- Holds the thermocouple and the spark electrode of a gas pilot at fixed distances from its flame.
- Datum: axis of the pilot burner, which is 12 mm across here with a 15 mm shoulder behind.
- Thermocouple, 16 mm left of the axis: M8 × 1 head put in from behind, with a 10.4 mm flange there and a 13 mm nut in front.
- Electrode, 16 mm right: 6.5 mm ceramic with a flange in front. The flange's ear takes an M3 × 4 screw 9.5 mm right of the axis and 5 mm above it.
- The whole group is put in through a round-ended slot 55 mm wide and 20 mm high, centred on the axis.
- Loads are the weights of the two sensors, below 1 N.
- Hot firebox air. Number a year: 20,000.

The slot sets the outline. A strip of 48 × 17 mm passes it with 3.5 mm at each end and 1.5 mm above and below. Its corners need their 3 mm radius to pass the round ends, with 0.5 mm to spare. I use 1.5 mm stainless steel 430: it keeps its shape in firebox heat and brazes to the burner.

The middle hole is 12.1 mm, so the strip slides on up to the shoulder with 0.05 mm a side for braze. The thermocouple gets 8.2 mm and the electrode 6.8 mm, close enough to keep both in position beside the flame.

The M3 hole is tapped straight into the sheet. That gives three turns of thread, enough for a flange that carries only its own weight, and saves a nut in a cramped place. It keeps 2 mm to the upper edge and more than 3 mm to the holes beside it.

Outline and holes are cut in one press stroke; only the thread is a second operation.

The model, in FreeCAD:

```python
"""Pilot holder."""

import FreeCAD as App
import Part
from FreeCAD import Vector

M3 = (3, 0.5)
PLATE_R = 3
PILOT_PITCH = 16
PILOT_T = 1.5
HOLDER_L = 48
HOLDER_W = 17
ELECTRODE_SCREW = (9.5, 5)
PILOT_DS = (13, 15, 12, 10, 9)
HOLDER_HOLES = [(-PILOT_PITCH, 0, 8.2), (0, 0, PILOT_DS[2] + 0.1), (PILOT_PITCH, 0, 6.8)]
length = HOLDER_L
width = HOLDER_W
holes = HOLDER_HOLES + [(*ELECTRODE_SCREW, M3[0])]

part = Part.makeBox(length, width, PILOT_T, Vector(-length / 2, -width / 2, 0))
corners = [e for e in part.Edges if abs(e.tangentAt(e.FirstParameter).z) > 0.99]
part = part.makeFillet(PLATE_R, corners)
for x, y, d in holes:
    part = part.cut(Part.makeCylinder(d / 2, PILOT_T + 2, Vector(x, y, -1)))

result = part
Part.show(result)
```
